- Keeps water out between an electronics housing and the top of the servo motor that it is screwed to (IP65).
- Datum: the motor's front face and its centre line.
- Housing underside: a groove 2.2 wide and 1.2 deep. Its middle line is a rectangle from 101 to 235 mm, 28.6 mm either side of centre, with 5 mm corners.
- Motor top: painted aluminium, flat to about 30 mm either side of centre. The two faces meet without a gap.
- Four M4 screws inside the line, at 112 and 202 mm, ±23, pull them together.
- The motor's skin may reach 110 °C.
- One per unit; 2,000 a year.

The part lies on the motor for its whole life, and at 110 °C nitrile rubber would harden, so I take silicone sheet. A flat ring from sheet needs only a steel-rule die, cheap at this volume.

The section is 1.5 x 1.5 mm. In a groove 1.2 deep it is squeezed by 0.3 mm, or 20 %, when the faces meet. Solid rubber doesn't shrink, it moves sideways: its 2.25 mm² go into a groove of 2.64 mm², so the groove is 85 % full and the housing still seats on the motor.

The outer edge runs 29.35 mm from the centre line, just inside the motor's flat. The ring passes outside all four screws, so they need no seals of their own.

The part in build123d (millimetres):

```python
"""Base gasket."""

from build123d import *

GASKET_WIDE = 1.5
GASKET_HIGH = 1.5
BASE_GASKET = (101, 235, 28.6)  # front, rear and half width of its middle line


def rounded(corners):
    """A polygon of corners (x, y, radius)."""
    with BuildSketch() as sketch:
        Polygon(*[c[:2] for c in corners], align=None)
        for x, y, radius in corners:
            if radius:
                fillet(sketch.vertices().sort_by_distance((x, y, 0))[0], radius)
    return sketch.sketch


def oblong(x0, x1, half, radius, z=0):
    return Pos(0, 0, z) * rounded([(x0, -half, radius), (x1, -half, radius), (x1, half, radius), (x0, half, radius)])


def base_gasket_outline(wide):
    front, rear, half = BASE_GASKET
    return oblong(front - wide / 2, rear + wide / 2, half + wide / 2, 5 + wide / 2) - oblong(front + wide / 2, rear - wide / 2, half - wide / 2, 5 - wide / 2)


outline = base_gasket_outline
wide = GASKET_WIDE
high = GASKET_HIGH

with BuildPart() as gasket:
    extrude(outline(wide), high, dir=(0, 0, 1))

result = gasket.part
```
